Eight of these hold a marble block on a rotary table while a robot carves it: 480 a year.

Each pushes on a beech batten, 90 mm high, that lies against the stone. Measured outward from the batten's outer face, an M20 bolt goes down into a nut in a T-slot at 86 mm. The clamp stands on the flat table and is held by that bolt alone. A triangular gusset, 10 mm thick with 80 mm sides, stiffens it at one end.

The push is 5 kN per clamp. It must take up 5 mm of difference between sawn blocks, and be set with a spanner from outside. Stay low, since the cutter works just above. Water and slurry run over it.

A bolt from above and a push sideways call for an L, so I saw 80 mm lengths off rolled S235 angle, 100 x 100 x 16 mm. Only two holes remain to be made. The angle's root has a radius of about 12 mm, which the model shows. A gusset with a square corner would ride on it and stand 3.5 mm off both legs, so I ask the gusset's designer to cut that corner back by 15 mm. That clears the radius and leaves 65 mm to weld along each leg. The gusset is a piece of its own, so this model has the angle alone.

The upright leg stands 25 mm from the batten. A tapped M16 hole at 55 mm height takes a jack screw that bridges the gap, with enough thread left for uneven blocks. At that height it meets the batten a little above its middle. The leg's 16 mm gives the thread one diameter of grip.

At the root, 5 kN on a 39 mm lever bends the leg with 195 N m. Over a section of 80 x 16 mm that is 57 MPa, even before the gusset helps. The foot points away from the stone, with a 22 mm hole 61 mm from the upright's face. The push tips the clamp about the foot's outer edge, so the bolt needs 5 x 55 / 39 = 7 kN to hold it down. To keep it from sliding, at a friction of 0.15, takes 5 / 0.15 = 33 kN, which an M20 bolt gives easily.

The model, in FreeCAD:

```python
"""Clamp angle. It stands on the table at z = 0; x points away from the stone, from the upright's near face, which is 25 mm outward from the batten's outer face."""

import math
import FreeCAD as App
import Part
from FreeCAD import Vector

X = Vector(1, 0, 0)
Y = Vector(0, 1, 0)
Z = Vector(0, 0, 1)
CLEARANCE = {3: 3.4, 4: 4.5, 5: 5.5, 6: 6.6, 8: 9, 10: 11, 12: 13.5, 16: 17.5, 20: 22, 24: 26}


def polar(radius, angle):
    return radius * math.cos(math.radians(angle)), radius * math.sin(math.radians(angle))


SLOT_COUNT = 16
CLAMP = (100, 16, 80)
ROOT_RADIUS = 12  # of the rolled angle; the gusset's corner must be cut back 15 to clear it
CLAMP_X = 295
CLAMP_RADIUS = 385
CLAMP_BOLT = polar(CLAMP_RADIUS, 360 / SLOT_COUNT)
JACK_Z = 55
JACK_SCREW = 16
HOLD_DOWN = 20

leg, thick, wide = CLAMP
points = [(0, 0), (leg, 0), (leg, thick), (thick, thick), (thick, leg), (0, leg), (0, 0)]
profile = Part.Face(Part.makePolygon([Vector(x, wide / 2, z) for x, z in points]))
angle = profile.extrude(Y * -wide)

root = [e for e in angle.Edges if e.CenterOfMass.distanceToPoint(Vector(thick, 0, thick)) < 0.01]
angle = angle.makeFillet(ROOT_RADIUS, root)

jack_hole = Part.makeCylinder(JACK_SCREW / 2, thick + 2, Vector(-1, 0, JACK_Z), X)
bolt_hole = Part.makeCylinder(CLEARANCE[HOLD_DOWN] / 2, thick + 2, Vector(CLAMP_BOLT[0] - CLAMP_X, 0, -1), Z)
angle = angle.cut([jack_hole, bolt_hole])

result = angle
Part.show(result)
```
